Mains terminals on the front plate of a power shelf need a cover that keeps fingers off and comes away with one screw. Datum: on the plate's face (y 0, front is negative), at the cover's right edge and half height; mm.

- Terminal block: 19 wide, 36 high, 25 proud, centred on x -16, z -18. Wires enter from the left.
- Supply cable: 20 across, from the left at z -15, about 11 ahead of the plate. It is already clamped at x -67, with the clamp filling z -39 to -4.
- Breaker and surge cartridge: x -50.5 to -5.5, z 1.5 to 36.5, up to 11 proud.
- The plate is 1.2 thick and may be pierced.
- Limits: z -42 to 46, x up to 43, the cabinet door at y -68.
- Top and bottom may be closed by separate parts.
- Insulating, flame-retardant; 1,500 a year.

It touches mains wiring, so it is moulded in PC-ABS V0. Top and bottom stay open and get screwed lids. The mould then parts at mid height and pulls up and down, with a slide for the rear. Four bosses at each end take the lids' screws.

Walls are 2.2 mm at the seam and thin to about 1.5 at the ends, from half a degree of draft inside and out. A bead 0.5 proud runs along the seam. A rib inside stiffens the long walls; it starts 27 mm from the plate and clears the terminal by 2.

The hood is 58 wide and 75 high, 34 deep at the left and 53 at the right. A 23 mm notch, open towards the plate, slips over the clamped cable.

On the right a hook 10 high passes through the plate and reaches 2.5 mm sideways behind it. On the left a foot takes one M3 screw, with a recess for its retaining washer. The foot sits above the cable clamp.

The part in FreeCAD (millimetres):

```python
"""Shroud. A hood with a rib at its seam. Origin: the right rear corner, at the seam."""

import math

import FreeCAD as App
import Part
from FreeCAD import Vector

M3_CLEAR = 3.4
SHROUD_Z = 131
SHROUD_W, SHROUD_STEP, SHROUD_DEEP, SHROUD_SHALLOW, SHROUD_H = 58, 32, 53, 34, 75
SHROUD_WALL = 2.2
BOSS_IN = 2.5
SHROUD_ROOM = 27
DRAFT = 0.5  # the walls lean in from the seam
SHROUD_OUTLINE = [(0, 0), (-SHROUD_W, 0), (-SHROUD_W, -SHROUD_SHALLOW), (-SHROUD_STEP, -SHROUD_SHALLOW),
                  (-SHROUD_STEP, -SHROUD_DEEP), (0, -SHROUD_DEEP)]
LID_HOLES = [(x + BOSS_IN * (1 if x else -1), y + BOSS_IN) for x, y in SHROUD_OUTLINE[2:]]
SHROUD_FOOT, SHROUD_FOOT_T, RETAINER = 11, 3.5, (6, 3, 0.6)  # a foot with a captive screw on the left
SHROUD_FIX = -SHROUD_W - SHROUD_FOOT / 2
HOOK, HOOK_Y, HOOK_Z, HOOK_PLAY = 2.5, (1.5, 3.5), (-13, -3), 0.2  # and a hook behind the plate on the right
CORD = Vector(-193, 0, 116)
CORD_NOTCH = 23


def brick(x, y, z):
    """A box between two values on each axis."""
    size = [abs(b - a) for a, b in (x, y, z)]
    return Part.makeBox(*size, Vector(min(x), min(y), min(z)))


def outline(grow=0):
    """The corners of the plan, with every side moved outward."""
    return [(x - grow if x else grow, y - grow if y else 10 + grow)  # runs on behind the plate, and is trimmed
            for x, y in SHROUD_OUTLINE]


def loop(points, z=0):
    """A closed wire through points at one height."""
    return Part.makePolygon([Vector(x, y, z) for x, y in points + points[:1]])


def drafted(points, height):
    """A block on a counterclockwise, square-cornered plan, with walls that lean in and round the inner corner."""
    lean = height * math.tan(math.radians(DRAFT))
    up = Vector(0, 0, height)
    base = [Vector(x, y, 0) for x, y in points]
    ways = [(b - a).normalize() for a, b in zip(base, base[1:] + base[:1])]
    inward = [Vector(-way.y * lean, way.x * lean, 0) for way in ways]
    inner = [ways[i - 1].cross(ways[i]).z < 0 for i in range(len(base))]
    starts, ends = [], []  # the upper corners where each wall starts, and where the one before it ends
    for i, corner in enumerate(base):
        before, after = inward[i - 1], inward[i]
        if inner[i]:
            starts.append(corner + up + after)
            ends.append(corner + up + before)
        else:
            starts.append(corner + up + before + after)
            ends.append(starts[-1])
    faces = [Part.Face(loop(points))]
    rim = []
    for i, corner in enumerate(base):
        j = (i + 1) % len(base)
        if inner[i]:
            middle = corner + up + (inward[i - 1] + inward[i]) * math.sqrt(0.5)
            rim.append(Part.Arc(ends[i], middle, starts[i]).toShape())
            cone = Part.makeCone(0, lean, height, corner, Vector(0, 0, 1), 90)
            faces += [face for face in cone.Faces if isinstance(face.Surface, Part.Cone)]
        rim.append(Part.LineSegment(starts[i], ends[j]).toShape())
        faces.append(Part.Face(Part.makePolygon([corner, base[j], ends[j], starts[i], corner])))
    faces.append(Part.Face(Part.Wire(rim)))
    return Part.makeSolid(Part.makeShell(faces))


def shroud_cores():
    """The notch that passes the cable in its sheath, and the hole of the captive screw."""
    z = CORD.z - SHROUD_Z
    wide = CORD_NOTCH / 2
    narrow = wide - CORD_NOTCH / math.tan(math.radians(89))
    reach = SHROUD_WALL + 1
    corners = [(0, z - wide), (0, z + wide), (-CORD_NOTCH, z + narrow), (-CORD_NOTCH, z - narrow), (0, z - wide)]
    notch = Part.Face(
        Part.makePolygon([Vector(-SHROUD_W - reach, y, height) for y, height in corners])
    ).extrude(Vector(2 * reach, 0, 0))
    centre = Vector(SHROUD_FIX, 0, SHROUD_FOOT / 2)
    screw = Part.makeCylinder(M3_CLEAR / 2, SHROUD_FOOT_T + 1, centre, Vector(0, -1, 0)).fuse(
        Part.makeCylinder(RETAINER[0] / 2 + 0.5, 2 * RETAINER[2], centre, Vector(0, -1, 0))
    )
    return notch, screw


half = SHROUD_H / 2
lean = half * math.tan(math.radians(DRAFT))
shroud = drafted(outline(), half)
room = Part.makeLoft(
    [
        loop(outline(-SHROUD_WALL), SHROUD_WALL / 2),
        loop(outline(lean - SHROUD_WALL), SHROUD_WALL / 2 + half),
    ],
    True,
)
bead = Part.Face(loop(outline(0.5))).extrude(Vector(0, 0, 0.6))  # bead along the seam
bosses = [Part.makeCone(BOSS_IN - 0.1, BOSS_IN - 0.1 - lean, half, Vector(x, y, 0)) for x, y in LID_HOLES]
pilots = [Part.makeCone(0.8, 0.92, 10, Vector(x, y, half - 10)) for x, y in LID_HOLES]
shroud = shroud.cut(room).fuse(bead)
for boss in bosses:
    shroud = shroud.fuse(boss)
for pilot in pilots:
    shroud = shroud.cut(pilot)
shroud = shroud.cut(
    brick((SHROUD_WALL - SHROUD_W, -SHROUD_WALL), (-SHROUD_ROOM, 0), (0, SHROUD_WALL / 2))
).removeSplitter()
shroud = shroud.fuse(shroud.mirror(Vector(0, 0, 0), Vector(0, 0, 1))).removeSplitter()

foot_x, foot_y = (SHROUD_FOOT + 1) / 2, SHROUD_FOOT_T + 0.05
foot = drafted(
    [
        (SHROUD_FIX - foot_x, -foot_y),
        (SHROUD_FIX + foot_x, -foot_y),
        (SHROUD_FIX + foot_x, foot_y),
        (SHROUD_FIX - foot_x, foot_y),
    ],
    SHROUD_FOOT,
)
shroud = shroud.fuse(foot)
for core in shroud_cores():
    shroud = shroud.cut(core)

shroud = (
    shroud.cut(brick((-2 * SHROUD_W, SHROUD_W), (0, SHROUD_W), (-SHROUD_H, SHROUD_H)))
    .fuse(brick((HOOK_PLAY - SHROUD_WALL, -HOOK_PLAY), (0, HOOK_Y[1]), HOOK_Z))
    .fuse(brick((-HOOK_PLAY, HOOK), HOOK_Y, HOOK_Z))
    .removeSplitter()
)

result = shroud
Part.show(result)
```
